- The palm pushes on this part to press a coffee filter down, and fingers lift the plunger by it.
- Datum: the knob's foot plane, on the rod axis.
- Rod: M5 x 0.8, its end 7.7 mm above the foot plane. It must not work loose when the filter at the other end is unscrewed.
- Stop: the foot lands on a round collar, 15.2 mm across with a rounded edge.
- Push: 40 N. Lift: about 12 N plus the lid's weight.
- Height available: 50 mm.
- Steam, warm hands, frequent washing; no hollow that holds water.
- The shop cannot mould solid sections over 14 mm.
- 100,000 a year, in black.

A solid phenolic moulding stays firm in steam and leaves no open hollow. It is an inverted cone with a domed top, 35.6 mm across and 21.5 mm high. Spread over that width, 40 N is only 40 kPa on the palm, and the overhang gives fingers a hold for lifting. The foot narrows to 13.6 mm, inside the collar it lands on.

Phenolic threads would chip, so the foot has a 6 mm seat, 8 mm deep, for a moulded-in brass M5 insert. Thread locker holds the rod in it. The mould carries the insert on a plain 4.1 mm pin that passes its thread crests. The pin runs 5 mm further, which keeps the thickest solid spot under 14 mm.

The mould parts at the widest line, 15.7 mm above the foot, as the knob narrows both ways from there. The flash is buffed off. The 0.2 mm step, 2.2 mm lower, is a deliberate edge formed wholly in the lower half. The mould must not part at the step: the knob is 0.5 mm a side wider above it, and rigid phenolic would stay locked in the upper half.

CAD program (CadQuery, mm):

```python
"""Knob. One solid moulding round its insert."""

import cadquery as cq

KNOB_FOOT_R, KNOB_SEAM_R, KNOB_SEAM, KNOB_R, KNOB_H = 6.8, 17.3, 13.5, 17.8, 21.5
KNOB_WAIST, KNOB_SHOULDER = 15.7, (15.6, 18.5)
KNOB_STEP, KNOB_CORE = 0.2, 5  # the step below the widest line, where the mould parts; the depth of the hole beyond the insert
INSERT_D, INSERT_L = 6, 8  # M5 insert, moulded in; its knurl is left off
INSERT_PIN_D = 4.1  # the mould's pin passes the insert's minor diameter of 4.13


def arc_radius(along, off):
    """Radius of an arc that ends this far along its starting tangent and this far off it."""
    return (along**2 + off**2) / (2 * off)


seat, tip = INSERT_D / 2, INSERT_L + KNOB_CORE
shoulder_r, shoulder_z = KNOB_SHOULDER

result = (
    cq.Workplane("XZ")
    .moveTo(0, KNOB_H)
    .radiusArc(KNOB_SHOULDER, arc_radius(shoulder_r, KNOB_H - shoulder_z))
    .radiusArc((KNOB_R, KNOB_WAIST), arc_radius(shoulder_z - KNOB_WAIST, KNOB_R - shoulder_r))
    .radiusArc((KNOB_SEAM_R, KNOB_SEAM), arc_radius(KNOB_WAIST - KNOB_SEAM, KNOB_R - KNOB_SEAM_R))
    .lineTo(KNOB_SEAM_R - KNOB_STEP, KNOB_SEAM)
    .lineTo(KNOB_FOOT_R, 0)
    .lineTo(seat, 0)
    .lineTo(seat, INSERT_L)
    .lineTo(INSERT_PIN_D / 2, INSERT_L)
    .lineTo(INSERT_PIN_D / 2 - 0.1, tip)
    .lineTo(0, tip)
    .close()
    .revolve(360, (0, 0), (0, 1))
)
```
